Both ball bearings and the stator of a small fan motor sit on this piece. Its datum is the face bolted to a 1.21 mm steel plate; depths run rearward. The bearings are 22 mm across and 7 mm wide. The front one stands 2.7 mm ahead of the datum and ends at 4.3 mm; the rear one lies from 21.5 to 28.5 mm and must slide, pushed backward by a 21.7 mm wave washer, 0.8 mm high. An 8 mm shaft turns inside. M3 screws enter 4.8 mm deep on a 15.5 mm radius at 0°, 120° and 240°, anticlockwise from the front. Midway between them the plate has notches 5.6 mm wide, out to a 13 mm radius, to set the angle; they open from its 22.2 mm centre hole, in which the front bearing centres the piece. The stator has a 26 mm bore and lies from 15 to 27 mm, with 2.2 mm keys at 30° and 210°, in to a radius of 12.4 mm. A board with a 28.6 mm bore surrounds the piece at 7.9 to 9.5 mm. Loads are 50 N at the front bearing, 20 N at the rear and 0.11 N·m; 300,000 a year.

Bearings and stator must share one axis. I die cast the body in A380 and then turn both bearing seats and the stator's seat in one chucking, with 0.3 mm of stock at each open end and, through the draft, up to 0.7 mm further in.

The front seat is 21.985 mm, about 0.011 mm tight on a mean ring. Aluminium outgrows the steel by 0.0002 mm per kelvin, so the fit lasts some 50 K of warming and retaining compound holds beyond that. The rear seat is 22.02 mm, so its ring slides, and it is 7.8 mm deep to take the washer too.

The stator fits over 25.92 mm and stops on a shoulder 0.7 mm wide. Two grooves take its keys; they leave about 1 mm of wall at the rear seat.

The foot is 38 mm across with three lugs for the plate's notches. Bosses 6.9 mm deep give the M3 threads their full 4.8 mm. The tube ahead of the stator has 1.5° of draft.

The model, in CadQuery:

```python
"""Bearing tower. The solid's z runs forward from the foot's face, the brief's datum.
Constants ending in _Z count from a plane 5.01 mm ahead of that face, and angles are 40 degrees more than the brief's."""

import math
import cadquery as cq

FLANGE_T = 1.21  # 18 gauge strip
DISH_DEPTH = 3.8
SCREW_ANGLE = 40
SCREW_R = 15.5
LUG_ANGLE = SCREW_ANGLE + 60
LUG_W = 5.2
LUG_IN_R = 11.4
LUG_OUT_R = 12.8
BEARING_D = 22
BEARING_W = 7
FRONT_BEARING_Z = -2.3  # its front face
BEARING_SPAN = 24.2
WAVE_HIGH = 0.8  # as fitted; 1.5 when free
FOOT_D = 38
FOOT_T = 3
BOSS_W = 6
BOSS_H = 6.9
TUBE_D = 27.4  # at the stator's shoulder
STATOR_SEAT_D = 25.92
WAIST_D = (19.4, 18.4)  # as cast, behind the front and before the rear bearing
FRONT_SEAT_D = 21.985  # N6: a mean ring is tight to 50 K of warming, and retaining compound holds it beyond
REAR_SEAT_D = 22.02  # H7, sliding
KEYWAY_W = 2.6
KEYWAY_R = 12.2
CAST_DRAFT = 1.5
CAST_FILLET = 0.8
CAST_STOCK = 0.3
LEAD_IN = 0.4
STATOR_ANGLE = 70  # the first key
STACK_Z = -20  # its front face
KEYS = 2
SCREW_D = 3
FOOT_Z = -DISH_DEPTH - FLANGE_T
REAR_BEARING_Z = FRONT_BEARING_Z - BEARING_SPAN
HUB_Z = REAR_BEARING_Z - BEARING_W
TOWER_L = FOOT_Z - HUB_Z
FRONT_SEAT_DEPTH = FOOT_Z - FRONT_BEARING_Z + BEARING_W
REAR_SEAT_DEPTH = BEARING_W + WAVE_HIGH
SHOULDER_DEPTH = FOOT_Z - STACK_Z


def tan(degrees):
    return math.tan(math.radians(degrees))


def boss_section(depth):
    r = BOSS_W / 2 + (BOSS_H - depth) * tan(CAST_DRAFT)
    web = BOSS_W / 2 + 0.5
    return (
        cq.Workplane("XY", origin=(0, 0, -depth))
        .moveTo(-web, -r)
        .lineTo(0, -r)
        .threePointArc((r, 0), (0, r))
        .lineTo(-web, r)
        .close()
        .val()
    )


def lug_section(height):
    lean = 4 * height * tan(CAST_DRAFT)
    y, r_in, r_out = LUG_W / 2 - lean, LUG_IN_R + lean, LUG_OUT_R - lean
    x_in, x_out = math.sqrt(r_in**2 - y**2), math.sqrt(r_out**2 - y**2)
    return (
        cq.Workplane("XY", origin=(0, 0, height))
        .moveTo(x_in, -y)
        .lineTo(x_out, -y)
        .threePointArc((r_out, 0), (x_out, y))
        .lineTo(x_in, y)
        .threePointArc((r_in, 0), (x_in, -y))
        .close()
        .val()
    )


def keyway_section(depth):
    lean = (depth - SHOULDER_DEPTH) * tan(CAST_DRAFT)
    return (
        cq.Sketch()
        .rect(4, KEYWAY_W + 2 * lean)
        .vertices()
        .fillet(CAST_FILLET / 2)
        .reset()
        .moved(cq.Location((2 - lean / 2, 0, -depth)))
    )


def tower_casting():
    """The die casting, with stock on the seats. Its foot's face lies at z = 0."""
    slope, stock, end = tan(CAST_DRAFT), CAST_STOCK, -TOWER_L - CAST_STOCK
    front, rear = -FRONT_SEAT_DEPTH + stock, -TOWER_L + REAR_SEAT_DEPTH - stock
    foot, tube, seat, bore = FOOT_D / 2 + stock, TUBE_D / 2, STATOR_SEAT_D / 2 + stock, BEARING_D / 2 - stock

    # for a screw, with a web to the tube
    boss = cq.Solid.makeLoft([boss_section(FOOT_T / 2), boss_section(BOSS_H)])
    # clocks the tower in the flange
    lug = cq.Solid.makeLoft([lug_section(0), lug_section(FLANGE_T)])
    # clocks the stator
    keyway = (
        cq.Workplane("XY")
        .placeSketch(keyway_section(SHOULDER_DEPTH), keyway_section(TOWER_L + 1))
        .loft()
        .val()
    )

    def at_tube(edge):
        p = edge.positionAt(0.5)
        return -BOSS_H - 0.01 < p.z < 0.01 - FOOT_T and tube < math.hypot(p.x, p.y) < tube + 0.5

    bosses = cq.Workplane("XY").polarArray(SCREW_R, SCREW_ANGLE, 360, 3).eachpoint(lambda loc: boss.moved(loc))
    lugs = cq.Workplane("XY").polarArray(0, LUG_ANGLE, 360, 3).eachpoint(lambda loc: lug.moved(loc))
    keyways = cq.Workplane("XY").polarArray(KEYWAY_R, STATOR_ANGLE, 360, KEYS).eachpoint(lambda loc: keyway.moved(loc))
    return (
        cq.Workplane("XZ")
        .polyline([
            (bore, 0), (foot, 0), (foot - FOOT_T * slope, -FOOT_T),
            (tube + (SHOULDER_DEPTH - FOOT_T) * slope, -FOOT_T),
            (tube, -SHOULDER_DEPTH), (seat, end), (bore, end),
            (bore - 1.5 * REAR_SEAT_DEPTH * slope, rear), (WAIST_D[1] / 2, rear),
            (WAIST_D[1] / 2, rear + stock), (WAIST_D[0] / 2, front - stock), (WAIST_D[0] / 2, front),
            (bore - 2 * FRONT_SEAT_DEPTH * slope, front),
        ])
        .close()
        .revolve(360, (0, 0, 0), (0, 1, 0))
        .union(bosses)
        .edges()
        .filter(at_tube)
        .fillet(CAST_FILLET)
        .union(lugs)
        .cut(keyways)
    )


front, rear, seat = FRONT_SEAT_D / 2, REAR_SEAT_D / 2, STATOR_SEAT_D / 2
# what the lathe takes off
turning = (
    cq.Workplane("XZ")
    .polyline([
        (0, 0), (0, -FRONT_SEAT_DEPTH), (front, -FRONT_SEAT_DEPTH), (front, -LEAD_IN), (front + LEAD_IN, 0),
    ])
    .close()
    .polyline([
        (0, REAR_SEAT_DEPTH - TOWER_L), (0, -TOWER_L - 1), (FOOT_D / 2, -TOWER_L - 1),
        (FOOT_D / 2, -SHOULDER_DEPTH), (seat, -SHOULDER_DEPTH), (seat, LEAD_IN - TOWER_L),
        (seat - LEAD_IN, -TOWER_L), (rear + LEAD_IN, -TOWER_L), (rear, LEAD_IN - TOWER_L),
        (rear, REAR_SEAT_DEPTH - TOWER_L),
    ])
    .close()
    .polyline([
        (FOOT_D / 2 - LEAD_IN, 0), (FOOT_D / 2, -LEAD_IN), (FOOT_D / 2, -BOSS_H), (FOOT_D, -BOSS_H), (FOOT_D, 0),
    ])
    .close()
    .revolve(360, (0, 0, 0), (0, 1, 0))
)
screws = (
    cq.Workplane("XY")
    .polarArray(SCREW_R, SCREW_ANGLE, 360, 3)
    .circle(SCREW_D / 2)
    .extrude(-BOSS_H)
)

result = tower_casting().cut(turning).cut(screws)
```
